- Stiffens a 2 mm battery deck from below. Two pieces lie under the packs, 52 mm before and behind the centre; a third, of the same shape, lies 104 mm behind it, beside the battery sockets.
- The deck has a slot of 10.2 x 2.2 mm over the middle of each.
- Under the packs, two upright ribs, 1.5 mm thick and at 45 degrees to this part, cross it 52 mm either side of its middle. Their shelves lie 10 mm below the deck.
- Two packs of 1.5 kg rest on the deck, from 4 to 78 mm each side of the middle. Design for 30 g.
- Leads run from 20 mm below the deck. The deck lifts out through a 276 mm round opening with these parts attached.
- 450 a year.

At 30 g the packs press with 883 N, so each of the two loaded beams takes 441 N and hands 220 N to each rib. I rout it from 2 mm phenolic laminate, which is light, insulating and bonds well to a deck.

It is 18 mm deep, which stays above the leads. Over the ribs, notches 6.3 mm wide leave 10 mm of depth to bear on the shelves. That width covers a 1.5 mm rib crossing at 45 degrees, plus the cutter's corner radii. The notch is the weakest place: the overhanging load gives 1.0 N m there, or 30 MPa.

At 158 mm long the beam supports the packs' full width, and at the rear position it still passes the opening. A 6 mm tab locates it in the deck's slot while the glue sets.

The part in FreeCAD (millimetres):

```python
"""Deck beam. Bonded under the deck, with its tab in it; under the packs, its notches straddle two ribs at 45 degrees and bear on their shelves."""

import math
import FreeCAD as App
import Part
from FreeCAD import Vector

GLUE = 0.1
CUTTER_R = 1  # inside corners of the routed plates
PLATE_T, THIN_T = 2, 1.5
BEAM_Y, BEAM_L, BEAM_H, BEAM_SEAT, BEAM_TAB = 52, 158, 18, 10, 6  # two beams under the deck take the packs' weight to the ribs: 30 g bends them 0.5


def corners(plate, *points):
    return [min(plate.Edges, key=lambda e: e.CenterOfMass.distanceToPoint(Vector(x, y, PLATE_T / 2))) for x, y in points]


notch = THIN_T * math.sqrt(2) + PLATE_T + 2 * (CUTTER_R + GLUE)
half = [(BEAM_TAB / 2, PLATE_T - GLUE), (BEAM_TAB / 2, 0), (BEAM_L / 2, 0), (BEAM_L / 2, -BEAM_SEAT / 2), (BEAM_Y + notch / 2, -BEAM_H), (BEAM_Y + notch / 2, -BEAM_SEAT),
        (BEAM_Y - notch / 2, -BEAM_SEAT), (BEAM_Y - notch / 2, -BEAM_H)]
points = half[::-1] + [(-x, y) for x, y in half]
outline = Part.makePolygon([Vector(x, y, 0) for x, y in points + points[:1]])
beam = Part.Face(outline).extrude(Vector(0, 0, PLATE_T))
beam = beam.makeFillet(CUTTER_R + GLUE, corners(beam, *[(side * x, y) for side in (-1, 1) for x, y in (half[1], half[5], half[6])]))

result = beam
Part.show(result)
```
